- Closes the top and the bottom of a foam-filled incubator door; 6,000 a year.
- Datum: the door's end face, and the cabinet's front face 12 mm behind the door's back.
- Door skin: 1.2 mm steel, 658 wide, sides 35 deep, front bowed to R2600 and 56 deep in the middle. Its back is open between x ±298. The cap is welded inside it, flush with its end.
- A 2 mm plastic liner lies on the door's back and stops 23 mm short of the end. Its edge must be glued down there.
- Liquid foam goes in at one end of the door while air leaves at the other. Blind grommets for 10 mm holes, with 14 mm flanges, then close the holes.
- A 6 mm switch plunger presses on the door's back at x -216, 7 mm from the end.
- Painted with the skin.

The end needs a plate to fill the bowed section and a ledge across the open back. One bend makes both from a single blank.

I use 1.2 mm DC01, the skin's gauge, so their edges weld evenly and take the same powder coat. The plate follows the inside of the skin with 0.1 mm to spare.

At the back it turns down by 33 mm. The liner starts 23 mm from the end, so it has 10 mm of steel to be glued to. This flange is 595 mm long and leaves 0.5 mm to the skin's edge on each side. It also gives the switch plunger a hard, flat face.

The steel alone does not hold the liquid foam in. At each end of the flange the 0.5 mm slit stays open for 23 mm, up to the liner, and the bend relief leaves a hole of about 1.5 x 2.8 mm in the end face. I have both filled with sealant after painting, once the liner is glued on, so that the bead closes the slit right up to the liner's edge. It cures before the foam goes in.

The 10 mm hole is in the flange, 13 mm from the end. There the grommet's flange stays 3 mm clear of the liner. Both caps have the hole, so either can be the filling end and the other the vent.

The part in build123d (millimetres):

```python
"""Door cap. The foam goes in through the hole of one cap, and the air leaves through the other's."""

from math import radians, tan
from build123d import *

SHEET = 1.2
DOOR_W = 658
DOOR_GAP = 12
DOOR_EDGE = 47
DOOR_RETURN = 298
DOOR_R = 2600
DOOR_SLOPE = 7
DOOR_APEX = DOOR_EDGE + DOOR_W / 2 * tan(radians(DOOR_SLOPE))
POUR_D = 10
POUR_Z = 13
CUT = Mode.SUBTRACT


def upright(y=0, z=0):
    """The plane across x and z at y; heights on it count from z."""
    return Plane((0, y, z), (1, 0, 0), (0, -1, 0))


def holes(plane, diameter, spots, reach=5):
    with Locations(*[plane.location * Pos(x, y) for x, y in spots]):
        Cylinder(diameter / 2, 2 * reach, mode=CUT)


def folded(plane, points, wall, length, radii=None):
    """Bent sheet, centred on the plane: the points run anticlockwise along its outside."""
    with BuildPart() as strip:
        with BuildSketch(plane):
            with BuildLine():
                FilletPolyline(*points, radius=radii or 2 * wall)
                offset(amount=wall, side=Side.LEFT)
            make_face()
        extrude(amount=length / 2, both=True)
    return strip.part


def door_points():
    half = [(-DOOR_RETURN, -DOOR_GAP), (-DOOR_W / 2, -DOOR_GAP), (-DOOR_W / 2, -DOOR_EDGE)]
    return half + [(0, -DOOR_APEX)] + [(-x, y) for x, y in half[::-1]], [3, 3, DOOR_R, 3, 3]


def door_section(inset):
    points, radii = door_points()
    with BuildSketch() as section:
        with BuildLine():
            FilletPolyline(*points, radius=radii)
            Line(points[-1], points[0])
        make_face()
        offset(amount=-inset)
    return section.sketch


with BuildPart() as cap:
    with BuildSketch():
        add(door_section(SHEET + 0.1))
        with Locations((0, -DOOR_GAP)):
            Rectangle(2 * DOOR_RETURN + 2, 8, mode=CUT)  # its ends are the bend reliefs, closed with sealant before foaming
    extrude(amount=-SHEET)
    add(folded(Plane.YZ, [(-DOOR_GAP, -33), (-DOOR_GAP, 0), (-30, 0)], SHEET, 2 * DOOR_RETURN - 1))
    holes(upright(-DOOR_GAP), POUR_D, [(0, -POUR_Z)])

result = cap.part
```
